- Closes the back of a vent-mounted phone holder and holds the ball it swivels on.
- Datum: y from the back's crown toward the phone; x and z from the middle.
- Ball: 15 mm, centre at y = -1.3, pushed outward with 30 N. Its 9.6 mm neck must tilt 25° or more.
- On the phone's side of the ball, an 18.7 mm ring floats down to y = -0.7, under 18.6 mm washers. A steel plate, 26 x 19.6 x 0.6 mm, backs them with its underside at y = 3.7. It has 2.2 mm holes at x ±10, z ±6 and must bear a 60 N push.
- A slide passes at y = 5.6, with rails at |z| 1 to 3.9 and 9.7 to 11. It needs guiding. Springs, 5.4 mm across, lie at y 8, z ±6.8.
- The body's opening is 25.2 mm high and runs from x = -32.2 to 23. Its ledges lie at y = 10, with grooves 1 x 0.25 mm at z ±11.95, from x = -26.5 to 22.
- The cover lies flush with the holder's back. This is 70 mm wide and bowed to a 120 mm radius seen from above, with 13.5 mm corners; its ends, the outer faces of the jaws, lean in by 3°. It falls away by 1.5 mm up to z = ±13.8.
- Parked-car heat. 200,000 a year.

Everything in the socket can be loaded from inside, so the ball never has to be forced through its mouth. The seat is a cone, 15° from its axis, that narrows to 14.3 mm, too small for the ball to leave. Seat and bore open the same way, so a straight-drawn mould forms them without an undercut. The material is PC-ABS, for the heat and because it welds well.

The bore is 19 mm wide, and its rim at y = 3.7 is the plate's stop. Four 2 mm studs pass through the plate and are staked into heads 4 mm across and 0.8 mm high, which end 0.5 mm short of the slide. A 60 N push puts 15 N on each stud, or 5 MPa.

Ledges reach y = 5.4 and guide the outer rails with 0.2 mm of play; the right end wall does the same for the inner ones. Ribs at z ±6.8 back the springs. The skirts land on the body's ledges, with a weld line along each.

The part in CadQuery (millimetres):

```python
"""Cover, drawn as staked and welded.

The mould gives it plain 2 mm studs that end at y = 7.3, and pointed ridges, 0.9 mm wide and 0.55 mm high, in place of the weld lines.
"""

import cadquery as cq
from math import cos, radians, sqrt, tan

DRAFT, FINE_DRAFT = 1, 0.5
WALL, PLAY, ROUND = 1.6, 0.2, 0.4
WIDTH, HEIGHT, DEPTH = 70, 31.6, 29.5
BACK_R, CORNER_R = 120, 13.5  # the back, seen from above
CROWN, BEVEL_Z = 1.5, 13.8  # the back falls away by CROWN up to the bevel
JAW_LEAN = 3  # the outer faces of the jaws lean toward each other
FRONT_Y = 12.5
SEAM_X = 23
COVER_X, COVER_Z = -32.2, 12.6
FLOOR_Y = FRONT_Y - WALL
TONGUE_X, TONGUE_Y, TONGUE_Z, RAIL_R = -26.5, 5.6, 11, 1
SPRING_Z = 6.8
SPRING_D = 5.4
SPRING_Y = FLOOR_Y - PLAY - SPRING_D / 2
WINDOW = SPRING_D + 2 * PLAY
RIB, RIB_Y, GUIDE_Y = 1.2, SPRING_Y - SPRING_D / 2 - PLAY, TONGUE_Y - PLAY
LEDGE_Y, WELD_X, WELD_Z = 10, (TONGUE_X, SEAM_X - 1), 11.95
GROOVE = 0.25
GROOVE_WIDTH = 1
BALL_D = 15
BALL_Y = -1.3
STEP_D, STEP_Y, CONE_D, RIM_D, RIM_Y = 24.8, -0.7, 21.2, 18.6, -3.6
SEAT_CONE = 15
BORE_D = 19
WASHER_HIGH, WASHER_BITE = 1, 0.2  # the pair is 1.7 high when free and gives 43 N a mm; cones and plate give way by the bite
CAP_Y = 0.4
WASHER_Y = 2.9
CAP_DROP = 1.1
PLATE_Y = WASHER_Y + WASHER_HIGH - WASHER_BITE
PLATE_HEIGHT = 19.6
PLATE_T = 0.6
STAKE_X = 10
STAKE_Z = 6
STAKE_D = 2
STAKE_PAD_D = 3.2
STAKE_HEAD_D = 4
STAKE_HEAD_R = 0.6
STAKE_ROOM = 4


def lean(length, angle):
    return length * tan(radians(angle))


def block(x0, x1, y0, y1, height, z=0):
    """A block that stands on the plane y0 and narrows toward y1."""
    base = cq.Plane(origin=((x0 + x1) / 2, y0, z), xDir=(1, 0, 0), normal=(0, y1 - y0, 0))
    return cq.Workplane(base).rect(x1 - x0, height).extrude(abs(y1 - y0), taper=FINE_DRAFT)


def rounded(outline, corners, radius):
    """The wire of an outline, with the selected corners rounded."""
    return outline.val().fillet2D(radius, outline.vertices(corners).vals())


def plan(z, x, y, bow_r, corner_r, angle):
    """A U at height z: a bow through y, round corners, and sides that lean in by angle and pass x at half depth."""
    rear, tip = x + lean(DEPTH / 2 - y, angle), x - lean(DEPTH, angle)
    end = y + bow_r - sqrt(bow_r**2 - rear**2)
    u = (
        cq.Workplane("XY", origin=(0, 0, z))
        .moveTo(rear, end)
        .lineTo(tip, 1.5 * DEPTH)
        .lineTo(-tip, 1.5 * DEPTH)
        .lineTo(-rear, end)
        .threePointArc((0, y), (rear, end))
        .close()
    )
    return rounded(u, "<Y", corner_r)


def back(z, inset):
    """The outline of the back at height z, set in from the crown."""
    return plan(z, WIDTH / 2 - inset, inset, BACK_R - inset, CORNER_R - inset, JAW_LEAN)


def crowned(inset=0):
    """All that lies inside the crowned back, or inside a wall of that thickness."""
    outlines = [back(-BEVEL_Z, inset + CROWN), back(0, inset), back(BEVEL_Z, inset + CROWN)]
    return cq.Workplane(obj=cq.Solid.makeLoft(outlines))


def weld_lines(height, width, inset=0):
    return [block(WELD_X[0] + inset, WELD_X[1] - inset, LEDGE_Y, LEDGE_Y + height, width, side * WELD_Z) for side in (1, -1)]


def cone(y, angle):
    """The point at y on a cone that touches the ball."""
    return BALL_D / 2 / cos(radians(angle)) + lean(y - BALL_Y, angle), y


def turned(points, corners, radius):
    """A profile with rounded corners, turned about the y axis."""
    section = rounded(cq.Workplane("XY").polyline(points).close(), corners, radius)
    return cq.Workplane("XY").add(section).toPending().revolve(360, (0, 0), (0, 1))


def socket():
    """The ball's conical seat, and the bore for cap and washer."""
    floor = CAP_Y - CAP_DROP
    bore = BORE_D / 2 - lean(WASHER_Y - floor, DRAFT)
    points = [(0, RIM_Y), cone(RIM_Y, SEAT_CONE), cone(floor, SEAT_CONE), (bore, floor), (bore + lean(LEDGE_Y - floor, DRAFT), LEDGE_Y),
              (0, LEDGE_Y)]
    return turned(points, cq.selectors.NearestToPointSelector((bore, floor, 0)), ROUND)


def studs(y, diameter, height, radius=0):
    """Four studs or heads that stand on the plane y."""
    four = (
        cq.Workplane("ZX", origin=(0, y, 0))
        .rarray(2 * STAKE_Z, 2 * STAKE_X, 2, 2)
        .circle(diameter / 2)
        .extrude(height, taper=FINE_DRAFT)
    )
    if radius:
        four = four.edges(">Y").fillet(radius)
    return four


def skirt_room():
    """The room between the skirts."""
    room = crowned(WALL)
    for side in (1, -1):  # ribs back the springs, ledges guide the outer rails
        room = room.cut(block(COVER_X, SEAM_X + 1, 0, RIB_Y, RIB, side * SPRING_Z))
        room = room.cut(block(COVER_X, SEAM_X + 1, 0, GUIDE_Y, WALL, side * TONGUE_Z))
    room = room.cut(block(COVER_X - 1, COVER_X + WALL, 0, FLOOR_Y, HEIGHT))  # end walls; the right one bears on the inner rails
    for top, height in ((RIB_Y, HEIGHT), (GUIDE_Y, 2 * SPRING_Z - WINDOW)):
        room = room.cut(block(SEAM_X - WALL, SEAM_X + 1, 0, top, height))
    # a chamfer clears the roots of the rails
    chamfer = (
        cq.Workplane("XY")
        .box(1.5 * RAIL_R, 1.5 * RAIL_R, HEIGHT)
        .rotate((0, 0, 0), (0, 0, 1), 45)
        .translate((SEAM_X, TONGUE_Y, 0))
    )
    room = room.union(chamfer)
    # the ribs make room for plate and staking tips
    room = room.union(block(-STAKE_X - STAKE_ROOM, STAKE_X + STAKE_ROOM, TONGUE_Y, PLATE_Y, PLATE_HEIGHT))
    # wall of the socket
    wall = cq.Workplane("ZX").circle(TONGUE_Z + 2 * PLAY + lean(PLATE_Y, DRAFT)).extrude(PLATE_Y, taper=DRAFT)
    room = room.cut(wall)
    room = room.cut(studs(0, STAKE_PAD_D, PLATE_Y))  # pads under the studs
    return room.intersect(block(-WIDTH / 2, WIDTH / 2, LEDGE_Y + 1, 0, 2 * (TONGUE_Z + PLAY)))


def cover_shell():
    """What staking and welding leave as it is."""
    boss = turned(
        [(0, 2), (0, RIM_Y), (RIM_D / 2, RIM_Y), (CONE_D / 2, STEP_Y), (STEP_D / 2 - 0.4, STEP_Y), (STEP_D / 2, 2)],
        cq.selectors.BoxSelector((RIM_D / 2 - PLAY, RIM_Y - 1, -1), (STEP_D / 2 - PLAY, 0, 1)),
        2 * ROUND,
    )
    return (
        crowned()
        .intersect(block(COVER_X + PLAY, SEAM_X - PLAY, LEDGE_Y, -1, 2 * COVER_Z - PLAY))
        .union(boss)
        .cut(skirt_room())
        .cut(socket())
    )


cover = cover_shell().union(studs(PLATE_Y, STAKE_D, PLATE_T))
cover = cover.union(studs(PLATE_Y + PLATE_T, STAKE_HEAD_D, RIB_Y - PLATE_Y - PLATE_T, STAKE_HEAD_R))  # the heads end level with the ribs
for line in weld_lines(GROOVE, GROOVE_WIDTH, PLAY):
    cover = cover.union(line)

result = cover
```
